Inside a sealed SF6 switch, a steel flange on the spring mechanism turns an insulating tube that works three poles. Design the piece that joins the two.

The datum is the flange's face, on the shaft's axis. The flange has M8 threads 36 mm either side of the axis. Two 8 mm dowels stand 8 mm out of it, 35 mm either side and 13 mm off the line of the threads. A 23.8 mm pilot projects 17 mm.

The tube is a pultruded section, 40 mm square with 3 mm corners and 24 mm inside. It starts 9 mm from the face. Its size varies as such sections do, yet it must run true to the shaft.

The joint swings 40° above a floor that lies 48 mm below the axis. Stopping the throw takes 13 J in 4.5 mm at a radius of 140 mm, so up to 13 / 0.0045 x 0.14 = 400 N m on average, and about twice that at the peak, as the buffer is of rubber. Temperatures run from -40 to 50 °C. One per switch, 800 a year.

A pultruded tube is not accurate enough to fit a machined socket and run true. Here the socket is cast 42 mm square at its floor, which leaves 1 mm round the tube for resin. A jig holds the tube in line while the resin sets, so the socket needs no machining.

That suits gravity die-cast A356. The socket is 32 mm deep with 2° of draft, and its walls thin from 7 mm at the foot to about 5 mm. Only the back face and the holes are machined, including a 24 mm bore for the pilot.

The dowels carry the torque, as a couple 70 mm apart: at the peak 800 / 0.07 = 11.4 kN each, or 179 MPa on 8 x 8 mm of flange. As cast, A356 yields at about 90 MPa, so the casting must be heat-treated to T6, which yields at about 200 MPa. The screws, in 8.4 mm holes, only clamp. As both dowels lie to one side, the part cannot go on half a turn out.

The flange is 94 mm long but 60 mm across its flats. A full disc would pass the floor with only 1 mm to spare.

The model, in CadQuery:

```python
"""Coupling."""

import cadquery as cq

DRAFT = 2  # of die-cast walls
TUBE_W = 40
TUBE_WALL = 8
TUBE_R = 3
COUPLING_T, COUPLING_BOLTS, COUPLING_HOLE_D, SOCKET_W, SOCKET_L, POTTING = 8, 72, 8.4, 56, 32, 1
COUPLING_PIN_D, COUPLING_PIN_AT = 8, (35, 13)  # two dowels carry the torque of the throw
TUBE_PILOT_D = TUBE_W - 2 * TUBE_WALL


def both(point):
    return [point, (-point[0], point[1])]


def flange_outline():
    """The outline of the coupling and its flange: a disc with two flats."""
    return (
        cq.Sketch()
        .circle(COUPLING_BOLTS / 2 + 11)
        .rect(2 * COUPLING_BOLTS, SOCKET_W + 4, mode="i")
        .vertices(">Y or <Y")
        .fillet(10)
        .clean()
    )


def pad(length, width, radius):
    return cq.Sketch().rect(length, width).vertices().fillet(radius)


def drafted(sketch, height, angle=DRAFT, z=0):
    """A cast wall that rises from the sketch and narrows by the angle."""
    return cq.Workplane("XY", origin=(0, 0, z)).placeSketch(sketch).extrude(height, taper=angle)


def socket_room(z):
    return drafted(pad(TUBE_W + 2 * POTTING, TUBE_W + 2 * POTTING, TUBE_R + POTTING), SOCKET_L, -DRAFT, z)


# the foot of the socket, inside and outside, without the rim of the flange
socket_foot = cq.selectors.BoxSelector(
    (-SOCKET_W / 2 - 0.5, -SOCKET_W / 2 - 0.5, COUPLING_T - 0.1),
    (SOCKET_W / 2 + 0.5, SOCKET_W / 2 + 0.5, COUPLING_T + 0.1),
    boundingbox=True,
)

coupling = (
    drafted(flange_outline(), COUPLING_T)
    .union(drafted(pad(SOCKET_W, SOCKET_W, 8), SOCKET_L, z=COUPLING_T))
    .cut(socket_room(COUPLING_T))
    .edges(socket_foot)
    .fillet(POTTING)
)

result = (
    coupling.copyWorkplane(cq.Workplane("XY", origin=(0, 0, COUPLING_T + SOCKET_L)))
    .pushPoints([(0, 0)])
    .hole(TUBE_PILOT_D)
    .pushPoints(both((COUPLING_BOLTS / 2, 0)))
    .hole(COUPLING_HOLE_D)
    .pushPoints([(x, -y) for x, y in both(COUPLING_PIN_AT)])
    .hole(COUPLING_PIN_D)
)
```
